A multirotor's command radio hangs at the rear of its landing frame, away from the engines. This part holds it under a horizontal frame tube.

Datum: the tube's axis and its inner face, at the aircraft's centre line.
- Tube: aluminium, 25 mm across. Welding to it is allowed.
- Radio: 76 × 40 × 22 mm, 110 g, with two M3 threads in its foot, 56 mm apart across the aircraft.
- The radio must lie between 50 and 100 mm below the axis, inward of the tube.
- Bomb flanges limit the width to 300 mm.
- Landing shock 5 g, constant engine vibration, rain.
- 50 a year.

One piece of 2 mm sheet does this. The shelf is 270 × 52 mm, and two 20 mm wide hangers turn up from its rear edge, 90 mm to each side. Both bends lie on one line, so a single stroke of the brake makes them.

The hangers are 88 mm high. They reach 4 mm past the tube's axis, so the weld falls where the flat strip touches the round tube. The radio's foot then sits 82 mm below the axis.

At 5 g the radio weighs 5.4 N and acts 26 mm from the hangers. The shelf's own 70 g adds 3.4 N at 28 mm. Shared between two 20 × 2 mm strips, that is about 9 MPa. 5052 bends without cracking and welds to the frame. Two 3.4 mm holes take the radio's screws from below.

CAD program (OpenSCAD, mm):

```openscad
// Radio shelf. The hangers' backs are at y = 0, on the tube's inner face, and the shelf runs inward, toward -Y. Its underside is at z = 0, 84 mm below the tube's axis.

$fn = 96;
eps = 0.01;

BOTH = [-1, 1];
CLEAR_3 = 3.4;  // clearance hole, ISO 273 medium
LOWER_RUNG_Z = 400;
SHEET_BEND = 2;
SHELF_T = 2;
RADIO_Z = 316;
RADIO_SHELF = [270, 52];
HANGER_X = 90;
HANGER_W = 20;
RADIO_SCREWS = 56;

function arc(r, from, to, steps = $fn / 4) =
    [for (i = [0 : steps]) let (a = from + (to - from) * i / steps) r * [cos(a), sin(a)]];

// A lip of sheet bent up through 90 degrees. In its profile, x runs outward from the start of the bend and y up from the sheet's far face.
module bent_lip(length, height, t, r = SHEET_BEND) {
    centre = [0, r + t];
    rotate([90, 0, 90])
        linear_extrude(length, center = true)
            polygon(concat(
                [[-eps, 0]],
                [for (p = arc(r + t, -90, 0)) centre + p],
                [[r + t, height], [r, height]],
                [for (p = arc(r, 0, -90)) centre + p],
                [[-eps, t]]
            ));
}

SHELF_BEND = SHELF_T + SHEET_BEND;
HANGER_H = LOWER_RUNG_Z - RADIO_Z + 4;

difference() {
    union() {
        translate([-RADIO_SHELF[0] / 2, -RADIO_SHELF[1], 0])
            cube([RADIO_SHELF[0], RADIO_SHELF[1] - SHELF_BEND, SHELF_T]);
        for (s = BOTH)
            translate([s * HANGER_X, -SHELF_BEND, 0])
                bent_lip(HANGER_W, HANGER_H, SHELF_T);
    }
    for (s = BOTH)
        translate([s * RADIO_SCREWS / 2, -RADIO_SHELF[1] / 2, -eps])
            cylinder(d = CLEAR_3, h = SHELF_T + 2 * eps);
}
```
